- Couples a servo motor's shaft to the first sun of its gearhead. The motor must slide out without disturbing the gears.
- Datum: the motor's flange face; all distances run forward from it.
- Motor shaft: 14 mm, reaching to 30 mm, with a 5 mm wide key from 6 to 26 mm.
- Ball bearing 25 × 37 × 7 mm: from 25 to 32 mm. It locates the part both ways.
- Sun: a shank of 7.03 × 7.5 mm, with the teeth beginning at 38.3 mm.
- First carrier: rear face at 36 mm, bore 15 mm. A washer 14 × 22 × 0.8 mm lies in front of the part's shoulder.
- A slit collar, 19 mm bore and 11 mm wide, centred at 10.5 mm, clamps the part on the shaft. A 3 mm pin in it, square to the key, reaches in to 7.8 mm from the axis.
- 2.8 N m peak, 5,500 rpm, 2,500 a year.

The sun must run true to the motor shaft, so the hub's 7 mm and 14.02 mm bores are reamed in one chucking. It is turned from 42CrMo4, and the 25.01 mm bearing seat is ground.

A 27 mm shoulder behind the bearing and a circlip groove in front hold the hub both ways. It stays in the gearhead when the motor is drawn out. A 14 mm nose passes through the carrier's bore to take the sun.

At the collar the neck is 18.96 mm across. The keyway reaches 9.3 mm from the axis and would leave a skin of under 0.2 mm there, so it is opened into a 5.04 mm slot. A 1.5 mm slit opposite lets the neck close on the shaft. It is too narrow for the key, so the motor goes in only one way round.

A 3 mm wide relief at the bore's floor gives the keyway tool its run-out. The 3.4 mm side hole takes the collar's pin loosely, which keeps the slack collar in place.

The model, in build123d:

```python
"""Input hub. Only the slot that leads into the keyway is wide enough for the motor's key.

z = 0 is the hub's front end, 38.3 mm forward of the motor's flange face, and Z runs toward the motor.
Stations (..._X) count from the flange face and are negative forward of it.
"""

from build123d import *

EDGE = 0.3  # broken edges and lead-ins
SEAT = 0.01  # shafts stand so much over a bearing's bore (k5)
SLIP = 0.04  # play of the neck in its collar, and of the key in its slot
CLEAR = {3: 3.4, 4: 4.5, 5: 5.5, 6: 6.6}
BEARINGS = {204: (20, 47, 14), 16004: (20, 42, 8), 6805: (25, 37, 7), 6203: (17, 40, 12), 6201: (12, 32, 10)}  # bore, outside diameter, width; the hub's is the 6805
KEY_W = 5
INPUT_X = -35
SUN1_END_X = -38.3
SUN1_SHANK = 7
INPUT_BEARING_X = -32
HUB_END_X = -5
HUB_NECK_D = 19
HUB_SHOULDER_D = 27
HUB_NOSE_D, HUB_BORE_D, HUB_FLOOR_X, HUB_RELIEF_W = 14, 14.02, -30.5, 3
COLLAR_D = 36
COLLAR_W = 11
COLLAR_SLIT = 1.5
COLLAR_X = HUB_END_X - COLLAR_W
COLLAR_PIN_D = 3
MOTOR_SHAFT_D = 14
DOWN = (Align.CENTER, Align.CENTER, Align.MAX)


def contour(front, *points):
    """Points (diameter, station[, chamfer]) of a turned face, as (diameter, distance from the piece's front)."""
    out = []
    for k, (d, x, *chamfered) in enumerate(points):
        if not chamfered:
            out.append((d, x - front))
            continue
        for other in (points[k - 1], points[k + 1]):
            way = Vector((other[0] - d) / 2, other[1] - x).normalized() * chamfered[0]
            out.append((d + 2 * way.X, x + way.Y - front))
    return out


def half_section(outside, inside):
    """The section of a turned piece: both contours run from front to rear."""
    points = [(d / 2, z) for d, z in outside + inside[::-1]]
    with BuildSketch(Plane.XZ) as section:
        Polygon(*[p for p, q in zip(points, points[1:] + points[:1]) if Vector(p) != Vector(q)], align=None)
    return section.sketch


def ring_section(d0, d1, z, width):
    return half_section([(max(d0, d1), z), (max(d0, d1), z + width)], [(min(d0, d1), z), (min(d0, d1), z + width)])


INPUT_BEARING_END_X = INPUT_BEARING_X + BEARINGS[6805][2]
SHAFT_CLIPS = {25: (23.9, 1.3, 1.2), 17: (16.2, 1.1, 1)}  # DIN 471
MAIN_SEAT_D, TAIL_SEAT_D, INPUT_SEAT_D = (BEARINGS[number][0] + SEAT for number in (204, 16004, 6805))
HUB_KEYWAY_TOP = MOTOR_SHAFT_D / 2 + 2.3  # DIN 6885
INPUT_HUB_OUTSIDE = contour(
    SUN1_END_X, (SUN1_SHANK + 1, SUN1_END_X), (HUB_NOSE_D, SUN1_END_X, EDGE), (HUB_NOSE_D, INPUT_X), (INPUT_SEAT_D, INPUT_X, 0.5), (INPUT_SEAT_D, INPUT_BEARING_END_X),
    (HUB_SHOULDER_D, INPUT_BEARING_END_X), (HUB_SHOULDER_D, COLLAR_X, EDGE), (HUB_NECK_D - SLIP, COLLAR_X), (HUB_NECK_D - SLIP, HUB_END_X, EDGE), (MOTOR_SHAFT_D + 2, HUB_END_X))
INPUT_HUB_INSIDE = contour(
    SUN1_END_X, (SUN1_SHANK + 1, SUN1_END_X), (SUN1_SHANK, SUN1_END_X, EDGE), (SUN1_SHANK, HUB_FLOOR_X), (HUB_BORE_D, HUB_FLOOR_X),
    (HUB_BORE_D, HUB_END_X, 0.5), (MOTOR_SHAFT_D + 2, HUB_END_X))

groove, width, _ = SHAFT_CLIPS[25]
length = HUB_END_X - SUN1_END_X
with BuildPart() as hub:
    revolve(half_section(INPUT_HUB_OUTSIDE, INPUT_HUB_INSIDE), Axis.Z)
    revolve(ring_section(groove, HUB_SHOULDER_D, INPUT_BEARING_X - width - SUN1_END_X, width), Axis.Z, mode=Mode.SUBTRACT)
    revolve(ring_section(SUN1_SHANK, HUB_NECK_D, HUB_FLOOR_X - SUN1_END_X, HUB_RELIEF_W), Axis.Z, mode=Mode.SUBTRACT)
    with Locations((0, 0, length)):
        Box(HUB_KEYWAY_TOP, KEY_W + SLIP, HUB_END_X - HUB_FLOOR_X - 1, align=(Align.MIN, Align.CENTER, Align.MAX), mode=Mode.SUBTRACT)
        Box(HUB_NECK_D, KEY_W + SLIP, COLLAR_W, align=(Align.MIN, Align.CENTER, Align.MAX), mode=Mode.SUBTRACT)
        Box(COLLAR_D, COLLAR_SLIT, COLLAR_W, align=DOWN, mode=Mode.SUBTRACT)
    with Locations(Plane((0, HUB_NECK_D / 2, length - COLLAR_W / 2), z_dir=(0, 1, 0))):
        Cylinder(CLEAR[COLLAR_PIN_D] / 2, HUB_NECK_D / 2, align=DOWN, mode=Mode.SUBTRACT)

result = hub.part
```
